A robot's cast shoulder has a service opening that runs over three flat faces, each 150 mm wide, and this piece closes it dust-tight on a sponge gasket squeezed to 1 mm. From the vertical axis, a level deck runs from a 115 mm radius in to 50 mm; a 45° slope then rises 46 mm, and an upright face goes on from there. M4 threads are in the deck at 80 mm from the axis, 70 mm to each side, and at 109.5 mm on the centre line. The upright face has them 70 mm to each side, 11 and 87 mm above the slope. It turns with the shoulder, whose casting is earthed, and comes off to reach plugs, some of them at 200 V; 300 a year.

One sheet over all three faces needs no joint between covers, and a joint is where dust would get out. It is 2 mm 5052 aluminium, laser-cut, bent twice by 45° and painted. Two bends need only a press brake and no tool of their own.

The sheet is 150 mm wide, like its seat, and is bent to lie 1 mm off the casting, where the squeezed sponge fills the gap. The inner bend radius is 2 mm. The deck's end is cut to the 115 mm radius, so nothing sticks out as the shoulder turns. The upright part ends 10 mm above its top screws.

Seven 4.5 mm holes match the threads. The slope has no screws: it is 65 mm long and is stiffened by a bend at each end, with screws close beyond the upper one.

Painted all over, the cover would have no sure earth: sponge and paint would part it from the casting, and a chafed 200 V wire could make it live. So a 9 mm circle round the deck's centre hole is masked from paint, on the outside. The screw's 7.6 mm head bears there on bare metal, and its thread, set without threadlocker, earths the sheet.

The part in FreeCAD (millimetres):

```python
"""Shoulder cover. The z axis is the vertical axis that the shoulder turns on, and the casting's deck is at z = 205."""

import math
import FreeCAD as App
import Part
from FreeCAD import Vector

CLEAR = {2: 2.4, 3: 3.4, 4: 4.5, 8: 9}
COVER_T = 2
SQUEEZED = 1
COLUMN_HALF = 75
BACK_X = 4
DECK_X, DECK_Z, DECK_R = 50, 205, 115
KNEE_Z = DECK_Z + DECK_X - BACK_X
HATCH_HALF, HATCH_TOP, HATCH_X = 65, 338, 104


def tan(angle):
    return math.tan(math.radians(angle))


HATCH_SCREW_Y = (HATCH_HALF + COLUMN_HALF) / 2
DECK_SCREWS = [(80, -HATCH_SCREW_Y), (HATCH_X + 5.5, 0), (80, HATCH_SCREW_Y)]  # the middle one earths the cover: outside, a 9 mm circle round its hole is masked from paint
BACK_SCREWS = [(s * HATCH_SCREW_Y, z) for s in (-1, 1) for z in (KNEE_Z + 11, HATCH_TOP)]
COVER_TOP = HATCH_TOP + 10
UP = Vector(0, 0, 1)
REAR = Vector(1, 0, 0)


def hatch_line(lift=0):
    """The seat of the shoulder cover in side view: deck, slope and back, lifted off square."""
    slide = lift * tan(22.5)
    return [(200, DECK_Z + lift), (DECK_X + slide, DECK_Z + lift), (BACK_X + lift, KNEE_Z + slide), (BACK_X + lift, COVER_TOP)]


def hatch_sheet(lift, t, r):
    """A sheet that lies on the shoulder's deck, slope and back."""
    under, over = hatch_line(lift), hatch_line(lift + t)
    points = [Vector(x, -COLUMN_HALF, z) for x, z in under + over[::-1]]
    section = Part.Face(Part.makePolygon(points + points[:1]))
    sheet = section.extrude(Vector(0, 2 * COLUMN_HALF, 0))

    # the bends open upwards, so the inner radius is on the upper side
    for line, radius in ((under, r + t), (over, r)):
        corners = [Vector(x, 0, z) for x, z in line[1:3]]
        bends = [e for e in sheet.Edges
                 if any(e.CenterOfMass.distanceToPoint(c) < 0.01 for c in corners)]
        sheet = sheet.makeFillet(radius, bends)

    # the cylinder's seam is turned to -x, clear of the sheet
    deck = Part.makeCylinder(DECK_R, 500).rotated(Vector(0, 0, 0), UP, 180)
    sheet = sheet.common(deck)

    # the drills run past the sheet by t on both sides
    holes = [Part.makeCylinder(CLEAR[4] / 2, 3 * t, Vector(x, y, DECK_Z + lift - t), UP) for x, y in DECK_SCREWS]
    holes += [Part.makeCylinder(CLEAR[4] / 2, 3 * t, Vector(BACK_X + lift - t, y, z), REAR) for y, z in BACK_SCREWS]
    return sheet.cut(holes).removeSplitter()


HATCH_COVER = (SQUEEZED, COVER_T, COVER_T)

result = hatch_sheet(*HATCH_COVER)
Part.show(result)
```
